- Holds the small stepper motor that tilts a camera head, and lets its belt be tensioned.
- Datum: motor shaft, with the motor's front face as zero.
- Motor: 35 mm square, M3 holes 4 mm deep on a 26 mm square, centring boss 22 mm across and 2 mm high.
- Support: an upright 2.5 mm aluminium leg whose near face lies 1.5 mm in front of the motor. Two slots for M2.5 screws, 1.6 mm of travel, sit 24.7 mm above the shaft and 12.5 mm to each side. Below them the leg is cut away 36.4 mm wide, up to 19 mm above the shaft.
- Screws are reached only from the leg's outer side.
- Belt: pulls upward with 20 N, centred 9 mm in front of the motor.
- Dry indoor use; 20,000 a year.

The gap between motor and leg is 1.5 mm, so a flat plate of 1.5 mm sheet fills it. I stamp it from mild steel and zinc-plate it.

It is 35 mm wide like the motor and rises above it to reach the slots. The belt acts 8.25 mm from the plate's middle. Bending is 20 × 8.25/(35 × 1.5²/6) = 13 MPa, so the sheet needs no folded edge.

Nobody can hold a nut behind the leg, so the two upper holes are tapped M2.5. Plain sheet would give only 1.5 mm of thread. Drawn collars make it 2.6 mm, and they point to the motor's side, where they pass above its body. The slots are in the leg, so the plate itself has round holes only. A 22.2 mm hole centres the motor, and four 3.4 mm holes take its screws, whose heads lie in the leg's cut-out.

The part in CadQuery (millimetres):

```python
"""Motor plate."""

import math
import cadquery as cq

SHEET = 1.5
M3 = 3
M3_CLEAR = 3.4
M25 = 2.5
COLLAR_H = {M3: 1.3, M25: 1.1}  # drawn collars lengthen the threads in sheet
PITCH = 2
PINION_TEETH = 16
TILT_TEETH = 64
TILT_BELT = 268
MOTOR_W = 35
MOTOR_HOLES = 26
MOTOR_PILOT = 22
TILT_Z = 138
PLATE_SCREW_Y = 12.5
PLATE_SCREW_Z = 70


def pitch_r(teeth):
    return teeth * PITCH / (2 * math.pi)


def centres(belt, teeth):
    """Distance between motor and wheel for a belt of that length."""
    free = belt - PITCH * (teeth + PINION_TEETH) / 2
    return (free + math.sqrt(free**2 - 8 * (pitch_r(teeth) - pitch_r(PINION_TEETH)) ** 2)) / 4


TILT_C = centres(TILT_BELT, TILT_TEETH)
TILT_MOTOR_Z = TILT_Z - TILT_C

MOTOR_PLATE_TAPS = [(s * PLATE_SCREW_Y, PLATE_SCREW_Z - TILT_MOTOR_Z) for s in (1, -1)]

plate = (
    cq.Workplane("XY", origin=(0, -MOTOR_W / 2, 0))
    .box(MOTOR_W, MOTOR_W / 2 + MOTOR_PLATE_TAPS[0][1] + 5.5, SHEET, centered=(True, False, False))
    .edges("|Z")
    .fillet(3)
    .faces(">Z")
    .workplane(origin=(0, 0, SHEET))
    .hole(MOTOR_PILOT + 0.2)
    .rarray(MOTOR_HOLES, MOTOR_HOLES, 2, 2)
    .hole(M3_CLEAR)
    .pushPoints(MOTOR_PLATE_TAPS)
    .hole(M25)
)

# drawn and tapped collars, below the sheet
collars = (
    cq.Workplane("XY")
    .pushPoints(MOTOR_PLATE_TAPS)
    .circle((M25 + SHEET) / 2)
    .circle(M25 / 2)
    .extrude(-COLLAR_H[M25])
)

result = plate.union(collars, clean=False)
```
